A pool robot's pump motor stands upright in a dry box, with its shaft passing up through the plastic cover into the water. This flange closes the gap round the shaft. Heights are from the motor's face.

- Motor: 63 mm, with a boss of 22 x 3 mm and a shaft of 8 mm. It sheds about 18 W, and the closed box can't carry that away.
- Cover: a barrel with a 50.1 mm bore from height 3 to 12, then 45.7 mm up to the wet side at 16. A 20 degree bevel opens the bore's mouth to 52 mm over its first 2.6 mm, and draft narrows the bore to 50.0 mm at the O-ring. The barrel's end is 56 mm across. Screws outside it draw the motor toward the cover, into bosses that end at height 0.
- Shaft seal 8 x 19 x 7, pressed in from the motor's side and concentric with the shaft. Its lips must be wetted.
- O-ring 45 x 3 between flange and barrel.
- 5 m of chlorinated water above it.
- 60,000 a year.

Heat decides the material. Through 16 mm of height and about 1,320 mm2 of section, 18 W needs a difference of only 1.3 K in aluminium; in filled plastic it would be hundreds. I turn the flange from 6061 bar and hard anodise it against the pool.

A collar of 56 x 3 mm lies between the motor's face and the barrel's end, so the motor's own screws clamp it and it has none. For that the screws' bosses must stand clear of the motor: if they end level with its face and the collar is a few hundredths thin, they take the whole pull. I've asked the cover's designer to cut them back by 0.3 mm, to height 0.3. Above it a 49.8 mm land centres the flange in the barrel. The spigot over that is 45.2 mm, which leaves 2.4 mm for the 3 mm cord, a squeeze of 20%. The spigot's top lies level with the cover, in the moving water.

Inside, a 22.06 mm pilot takes the motor's boss, and the 19.06 mm seat of the seal follows it. Both are cut in one clamping with the motor's face, so the seal runs true to the shaft. The extra 0.06 mm on each is for the hard anodise, which takes about 0.05 mm off a bore. Turned to a plain 19 mm, the seat would end at 18.95 mm, under the 19 H8 that the seal needs; now it ends at 19.01 mm. A throat of 15 mm above the seat lets water reach the lips and gives the seal a shoulder to stop on.

CAD program (CadQuery, mm):

```python
"""Pump flange. It centres the motor on its seal, and leads the motor's heat from its face to the water that the impeller draws; its origin lies on the motor's face, on the shaft's axis."""

import cadquery as cq

BOX_Z = (36, 140)
COVER_T = 4
CORD = 3
BARREL_BORE = 50
SEAL_OD = 19
SEAL_W = 7
PUMP_FACE = 128
PUMP_BOSS, PUMP_COLLAR, PUMP_SHOULDER, PUMP_THROAT = (22, 3), (56, 3), 7.6, 15
ALONG = "XZ"  # sketches of (x, z), drawn out along -y
COVER_TOP = BOX_Z[1] + COVER_T
CORD_SQUEEZED = CORD * 0.8
SPIGOT_D = BARREL_BORE - 2 * CORD_SQUEEZED


def pump_flange_outside():
    """(radius, height) from the wet face down to the motor's."""
    top, spigot, pilot, (collar, thick) = COVER_TOP - PUMP_FACE, SPIGOT_D / 2, BARREL_BORE / 2 - 0.1, PUMP_COLLAR
    return [(spigot - 0.5, top), (spigot, top - 1.4), (spigot, PUMP_SHOULDER), (pilot - 0.3, PUMP_SHOULDER), (pilot, PUMP_SHOULDER - 0.3), (pilot, thick), (collar / 2, thick), (collar / 2, 0)]


def pump_flange_inside():
    """From the motor's face upward: the pilot for the motor's boss, which is H7 once anodised, the seat of the seal, which is then H8, and the throat that wets it."""
    pilot, step, seat = PUMP_BOSS[0] / 2 + 0.03, PUMP_BOSS[1] + 0.3, SEAL_OD / 2 + 0.03
    return [(pilot + 0.5, 0), (pilot, 0.5), (pilot, step), (seat + 0.4, step), (seat, step + 1.1), (seat, step + SEAL_W + 0.7), (PUMP_THROAT / 2, step + SEAL_W + 0.7)]


flange = (
    cq.Workplane(ALONG)
    .polyline([*pump_flange_inside()[::-1], *pump_flange_outside()[::-1], (PUMP_THROAT / 2, COVER_TOP - PUMP_FACE)])
    .close()
    .revolve(360, (0, 0), (0, 1))
)

result = flange
```
